Stem packing for a quarter-turn valve: three identical rings, one on another, seal a polished 24.5 mm stem in a 32 mm bore. That makes 6,000 rings a year.

Below the lowest ring is a base with a 90° ridge, centred on a 28.25 mm diameter, its crest 1.5 mm above the level on which your ring stands. Above the top ring is an adapter with an 82° hollow, 3 mm wide at its mouth and relieved 2 mm deep, on the same diameter. The three rings may take up to 12 mm of height between these two levels.

Pressure comes from below, 19 bar and 29 in test. A gland presses from above and can be tightened in service. The rings must seal before any pressure acts, and tighter as it rises. They are pushed on from above along the stem. Corrosive cargo, −25 to 100 °C.

Pressure from below should help the seal, so each ring has two lips pointing down and a ridge on top for the next ring. PTFE suits the cargo and the turning stem, and the ring can be turned from tube.

The ridge is 90° and the hollow 82°. Because the hollow is keener, the ridge bears on the lips' inner edges and spreads them when the gland is tightened. A 1 mm wide slot, 2 mm deep, relieves the hollow's root and leaves 0.5 mm above the ridge's crest, so that it doesn't bottom as the lips spread.

The lips flare 0.04 mm a side past stem and bore, to 24.42 and 32.08 mm, which gives a seal with no pressure at room temperature. At −25 °C PTFE has shrunk by about 0.5%, some 0.07 mm a side more than the steel bore, so the flare alone no longer reaches it. At 100 °C PTFE has grown by about 1%, some 0.1 mm a side more than the stem, so there the flare alone no longer reaches the stem. In cold and heat the gland must keep the lips spread, and be tightened again if the packing weeps. The ring's heel is 0.1 mm clear on each side, so only the lips rub.

Each ring adds 3.5 mm to the stack, 10.5 mm for three. That leaves 3 mm of solid PTFE between root and crest.

The model, in OpenSCAD:

```openscad
// V-ring. Its flared lips are tight on stem and bore before the gland spreads them further.

$fn = 96;

SHANK_D = 24.5;
PACKING_D = 32;
VEE_T = 3.5;
VEE_H = 1.5;
VEE_GRIP = 0.04;
VEE_HEEL = 0.1;
// each hollow is keener than the square ridge in it, which wedges its lips apart
VEE_ANGLE = 82;
ROOT_W = 1;
ROOT_DEEP = 2;
VEE_R = (PACKING_D + SHANK_D) / 4;
VEE_HALF = (PACKING_D - SHANK_D) / 4;

// A packing ring's square roof, from bore to stem; the next ring's lips stand on it at z.
function ridge(z, play) =
    let (half = VEE_HALF - play)
    [
        [VEE_R + half, z + VEE_H - half],
        [VEE_R, z + VEE_H],
        [VEE_R - half, z + VEE_H - half]
    ];

// A packing ring's underside, from stem to bore: a lip, a vee with a relieved root, and a lip.
function hollow(play) =
    let (side = [
        [VEE_HALF - play, 0],
        [VEE_H, 0],
        [ROOT_W / 2, (VEE_H - ROOT_W / 2) / tan(VEE_ANGLE / 2)],
        [ROOT_W / 2, ROOT_DEEP]
    ])
    concat(
        [for (p = side) [VEE_R - p[0], p[1]]],
        [for (i = [len(side) - 1 : -1 : 0]) [VEE_R + side[i][0], side[i][1]]]
    );

points = concat(hollow(-VEE_GRIP), ridge(VEE_T, VEE_HEEL));

rotate_extrude()
    polygon(points);
```
